Design the holder that hangs a cellular antenna under a drone's arm.

- The arm is a carbon tube of 40 mm outside diameter. It must not be drilled for fixing, and the holder slides on from its end.
- A 6 mm hole in the tube's underside lets a 2.5 mm coaxial cable out. The antenna hangs straight below this hole. The clamping place is centred 40 mm inboard of it.
- The antenna is a 178 mm rod weighing 38 g. It screws onto a jack with a 16 x 5.7 mm flange, fixed by two 2.2 mm tapping screws 12.2 mm apart. The jack's 4 mm tail stands 8 mm up behind the flange.
- The cable and its bend must be covered.
- Outdoors, with vibration from the rotors. 320 a year.

The rod weighs only 38 g, so the shape follows the cable. A split collar, 48 mm across and 24 wide, grips the tube with one M3 screw through lugs on top. Its bore is 40.2 mm, so it slides on before the screw closes the 1.5 mm slit.

Below it hangs a hollow foot, 72 x 28 mm outside with 2.5 mm walls. It reaches from the collar to the cable's hole and puts the jack's face 32 mm under the tube. That leaves 24 mm above the jack's tail for the cable to bend. The floor thickens to 8 mm round the jack, where 1.8 mm pilot holes let the screws cut their own threads.

Rain creeps in along the tube. On a closed floor it would stand 5.5 mm deep, up to the end of the jack's tail, so a 6 mm hole drains the floor on its centre line, 20 mm inboard of the jack. Over a 4 mm hole, surface tension could keep a few millimetres of water standing.

Hollow foot and collar in one piece would need a mould with several cores. Printing in PA12 powder needs none, and the loose powder comes out through the foot's open top. The cable room opens the collar's underside 23 mm wide, so the foot's 2.5 mm walls join its two jaws, and bend as the screw closes the slit. PA12 is tough enough for that, and it doesn't screen the antenna. The screw is tightened only until the holder no longer turns by hand, because those walls take its pull.

The part in CadQuery (millimetres):

```python
"""Rod holder. The origin lies on the tube's axis, in the middle of the collar; x points outboard to the cable's hole, z up."""

import cadquery as cq

CLEAR = {3: 3.4, 4: 4.5}  # clearance holes
TUBE_D = 40
SLIT_W = 1.5
COLLAR_D = 48
COLLAR_W = 24
COLLAR_SCREW_Z = 28
COLLAR_LUG = 14
ROD_X = 40
ROD_Z = -52
HOLDER_WALL = 2.5
HOLDER_BOSS = (19, 8, 8)
DRAIN_D = 6
SMA_TAIL = (4, 8)
SMA_HOLES = 12.2
SMA_PILOT = 1.8
SIDES = (1, -1)

length = ROD_X + 32
width = 28
low = ROD_Z
jack_x = ROD_X

body = (
    cq.Workplane("XY", origin=(jack_x / 2, 0, low))
    .rect(length, width)
    .extrude(-low - 12)
    .edges("|Z")
    .fillet(8)
    .faces("<Z")
    .edges()
    .fillet(3)
)
collar = cq.Workplane("YZ").circle(COLLAR_D / 2).extrude(COLLAR_W / 2, both=True)
lug = (
    cq.Workplane("XY", origin=(0, 0, COLLAR_SCREW_Z - 3))
    .box(COLLAR_W / 2, COLLAR_LUG, 16)
    .edges("|Y and >Z")
    .fillet(4)
)
tube = cq.Workplane("YZ").circle((TUBE_D + 0.2) / 2).extrude(length, both=True)

# cable room
room = (
    cq.Workplane("XY", origin=(jack_x / 2, 0, low + HOLDER_WALL))
    .rect(length - 2 * HOLDER_WALL, width - 2 * HOLDER_WALL)
    .extrude(-low - HOLDER_WALL)
    .edges("|Z")
    .fillet(8 - HOLDER_WALL)
)
boss = (
    cq.Workplane("XY", origin=(jack_x, 0, low + HOLDER_WALL))
    .slot2D(*HOLDER_BOSS[:2])
    .extrude(HOLDER_BOSS[2] - HOLDER_WALL)
)

slit = cq.Workplane("XY").box(2 * COLLAR_W, SLIT_W, COLLAR_D, centered=(True, True, False))
collar_screw = (
    cq.Workplane("XZ", origin=(0, COLLAR_LUG / 2, COLLAR_SCREW_Z))
    .circle(CLEAR[3] / 2)
    .extrude(COLLAR_LUG)
)
cable_hole = (
    cq.Workplane("XY", origin=(jack_x, 0, low))
    .circle((SMA_TAIL[0] + 0.5) / 2)
    .extrude(HOLDER_BOSS[2])
)
# rain runs out here, midway along the cable room
drain = cq.Workplane("XY", origin=(jack_x / 2, 0, low)).circle(DRAIN_D / 2).extrude(HOLDER_WALL)
# the screws cut their own thread
pilots = (
    cq.Workplane("XY", origin=(jack_x, 0, low))
    .pushPoints([(s * SMA_HOLES / 2, 0) for s in SIDES])
    .circle(SMA_PILOT / 2)
    .extrude(HOLDER_BOSS[2])
)

result = (
    body.union(collar)
    .union(lug)
    .cut(tube)
    .cut(room)
    .union(boss)
    .cut(slit)
    .cut(collar_screw)
    .cut(cable_hole)
    .cut(drain)
    .cut(pilots)
)
```
